Where a robot's upright sheet spine meets a level deck, the two need tying together; the same joint occurs upside down under a second deck 346 mm higher, so 400 pieces are needed a year. Take the corner between deck and spine as datum. The spine's face is flat for 101 mm to each side of its middle and has M6 threads 75 mm to each side, 20 mm from the deck. The deck has three M6 threads 20 mm from the spine, in the middle and 50 mm to each side. A hand pushing the tower with 200 N, 1,169 mm above the lower deck, loads the upper joint with up to 676 N, square to the spine.

An angle does this job, and sheet is enough: 3 mm 5052-H32 aluminium, laser-cut and folded once. The same piece serves both decks, because its holes are symmetrical about the middle.

It is 190 mm long, which keeps it on the flat of the spine and spreads the load. Both legs are 36 mm, which leaves 16 mm from each row of holes to the edge and lets a screw head clear the bend. The holes are 6.6 mm for M6, so the decks can settle before the screws are tightened.

The 676 N pull acts 20 mm from the fold and bends it with 13.5 N m. It enters at two screws and spreads at about 45°, so it reaches the fold over some 40 mm at each, 80 mm in all. The section is 80 × 3²/6 = 120 mm³, so the stress is 113 MPa, under 60% of the yield of 193 MPa. That assumes that no other part of the frame helps.

The model, in FreeCAD:

```python
"""Tower foot."""

import math

import FreeCAD as App
import Part
from FreeCAD import Vector

FRAME_T = 3
FOOT = dict(l=190, leg=36, bolt=20)
TO_AISLE = Vector(0, -1, 0)
UP = Vector(0, 0, 1)
ENDS = (-1, 1)

FOOT_WEB_HOLES = [(Vector(e * 75, -FRAME_T, FOOT["bolt"]), TO_AISLE) for e in ENDS]
FOOT_SOLE_HOLES = [(Vector(x, -FOOT["bolt"], FRAME_T), UP) for x in (-50, 0, 50)]
CLEAR = {3: 3.4, 4: 4.5, 5: 5.5, 6: 6.6, 8: 9, 10: 11}  # ISO 273, medium


def drill(shape, places, d, depth):
    return shape.cut([Part.makeCylinder(d / 2, depth, point, -way) for point, way in places])


def bent(x, leg, t, radius=None):
    """The section of a sheet bent into an equal angle; the inside radius is one thickness unless given."""
    inside = radius or t
    outside = inside + t
    middle = Vector(x, -outside, outside)  # of the bend
    way = Vector(0, math.sqrt(0.5), -math.sqrt(0.5))

    a = Vector(x, -leg, 0)
    b = Vector(x, -outside, 0)
    c = Vector(x, 0, outside)
    d = Vector(x, 0, leg)
    e = Vector(x, -t, leg)
    f = Vector(x, -t, outside)
    g = Vector(x, -outside, t)
    h = Vector(x, -leg, t)
    curves = [
        Part.LineSegment(a, b),
        Part.Arc(b, middle + way * outside, c),
        Part.LineSegment(c, d),
        Part.LineSegment(d, e),
        Part.LineSegment(e, f),
        Part.Arc(f, middle + way * inside, g),
        Part.LineSegment(g, h),
        Part.LineSegment(h, a),
    ]
    return Part.Face(Part.Wire([curve.toShape() for curve in curves]))


t = FRAME_T
p = bent(-FOOT["l"] / 2, FOOT["leg"], t).extrude(Vector(FOOT["l"], 0, 0))
p = drill(p, FOOT_WEB_HOLES + FOOT_SOLE_HOLES, CLEAR[6], t)

result = p
Part.show(result)
```
